Needed: a removable top for the left drive box of an outdoor one-wheel carrier. It keeps rain off a chain and a motor driver and lets the cables in. Datum: top of the end walls, mid-length, at the outer wall's inner face; X rearward, Y towards the wheel, Z up; mm.
- Box: 176.4 long over its end walls, 90 between its side walls.
- The inner wall rises to Z 2. The outer wall, 4 thick, stops at Z -18; the gap above it is to be closed, flush with its outer face.
- End walls have M4 threads at (±82.2, 15) and (±82.2, 75).
- A 7 mm cable enters at (57, 62), in a grommet for an 11 mm hole. Three 4 mm cables enter at (43, 62), (26, 62) and (15, 62), in grommets for 7 mm holes. All grommets suit 2 mm sheet.
- 20 a year.

The opening goes round a corner: the top, and a strip above the low outer wall. One sheet with a single fold closes both, with no joint for rain at the edge.

The grommets ask for 2 mm sheet. I use 5052-H32, which folds at a 2 mm radius without cracking, then powder coat it.

The flat part is 176.4 × 89.8 mm, so it ends 0.2 mm short of the inner wall and lies level with its top. The fold stands out by 4 mm, which brings the flange flush with the outer wall's face. It hangs down to 0.2 mm above that wall and needs no screws of its own. Its edge runs unbroken from end to end: no cable passes there, and even a notch 4 mm wide and 12 mm deep would let rain in to the chain through the very strip that the flange is to close.

The flange also stands 2 mm clear of the end walls, which by itself would leave a slot 2 mm wide and 18 mm high open at each end. I close it with a strip of 3 mm closed-cell foam, 12 mm wide and 18 mm long, glued inside each end of the flange after coating. The end wall squeezes it to 2 mm. So that the foam isn't scraped off, the lid is set down a little outboard and then pushed in.

Four 4.5 mm holes match the end walls' threads. The cable holes, one of 11 mm and three of 7 mm, lie in one row, and at least 4 mm of sheet stays between neighbours.

The model, in FreeCAD:

```python
"""Lid."""

import math
import FreeCAD as App
import Part
from FreeCAD import Vector

INNER_Z = 172
INNER_T = 5
BOX_W = 90
BOX_Z = INNER_Z + INNER_T
OUTER_Z = BOX_Z + BOX_W
BOX_R, BOX_TAPER, BOX_TOP, OUTER_TOP = 119, 7, 258, 240
BAND_RISE = 10
SEAM = 0.2  # between covers
SHEET_T, BEND_R = 2, 2  # all sheet is bent at a radius of one thickness
END_T = 12
LID_SCREW_Z = 30
GROMMET_Z = 205  # in the lids
POWER_D = 7
SIGNAL_D = 4
CONTROL_X = 39
ENTRIES = {"pack": (32, POWER_D), "power": (18, POWER_D), "rear": (4, SIGNAL_D), "middle": (-13, SIGNAL_D), "front": (-24, SIGNAL_D)}
GROMMET_HOLES = {POWER_D: 11, SIGNAL_D: 7}
CLEAR = {3: 3.4, 4: 4.5, 5: 5.5, 6: 6.6, 8: 9, 12: 13}
Z = Vector(0, 0, 1)


def grid(size, centre=(0, 0)):
    return [(centre[0] + i * size[0] / 2, centre[1] + j * size[1] / 2) for j in (-1, 1) for i in (-1, 1)]


def discs(points, d):
    return [Part.makeCylinder(d / 2, SHEET_T + 2, Vector(x, y, -1)) for x, y in points]


def folded(start, length, width, drop):
    """A sheet with its flange and bend, on a base that lies from z = 0 to the sheet's thickness."""
    def at(y, z):
        return Vector(start, y, z)

    def bend(r):
        return at(-r * math.sqrt(0.5), -BEND_R + r * math.sqrt(0.5))

    outer_r = BEND_R + SHEET_T
    edges = [
        Part.makePolygon([at(0, SHEET_T), at(width, SHEET_T), at(width, 0), at(0, 0)]).Edges,
        [Part.Arc(at(0, 0), bend(BEND_R), at(-BEND_R, -BEND_R)).toShape()],
        Part.makePolygon([at(-BEND_R, -BEND_R), at(-BEND_R, -BEND_R - drop), at(-outer_r, -BEND_R - drop), at(-outer_r, -BEND_R)]).Edges,
        [Part.Arc(at(-outer_r, -BEND_R), bend(outer_r), at(0, SHEET_T)).toShape()],
    ]
    profile = Part.Wire([edge for group in edges for edge in group])
    return Part.Face(profile).extrude(Vector(length, 0, 0))


FRONT_SLOPE = App.Placement(Vector(0, 0, 0), App.Rotation(Z, -BOX_TAPER)) * App.Placement(Vector(-BOX_R, BAND_RISE + SEAM, 0), App.Rotation())  # foot of the front wall's outer face, Y up the wall
END_L = (BOX_TOP - FRONT_SLOPE.Base.y) / math.cos(math.radians(BOX_TAPER))
BOX_TOP_HALF = -FRONT_SLOPE.multVec(Vector(0, END_L, 0)).x
LID_SCREW_X = BOX_TOP_HALF - END_T / 2
LID_W = OUTER_Z - BOX_Z - SEAM
LID_DROP = BOX_TOP - BEND_R - OUTER_TOP - SEAM
LID_HOLES = grid((2 * LID_SCREW_X, 2 * LID_SCREW_Z), (0, BOX_W / 2))
LID_ENTRIES = {d: [(CONTROL_X + y, OUTER_Z - GROMMET_Z) for name, (y, size) in ENTRIES.items() if size == d and name != "pack"] for d in GROMMET_HOLES}

side = 1

# After coating, a strip of foam is glued inside each end of the flange.
lid = folded(-BOX_TOP_HALF, 2 * BOX_TOP_HALF, LID_W, LID_DROP)
holes = discs(LID_HOLES, CLEAR[4])
for d, points in LID_ENTRIES.items():
    holes += discs([(side * x, y) for x, y in points], GROMMET_HOLES[d])

result = lid.cut(holes)
Part.show(result)
```
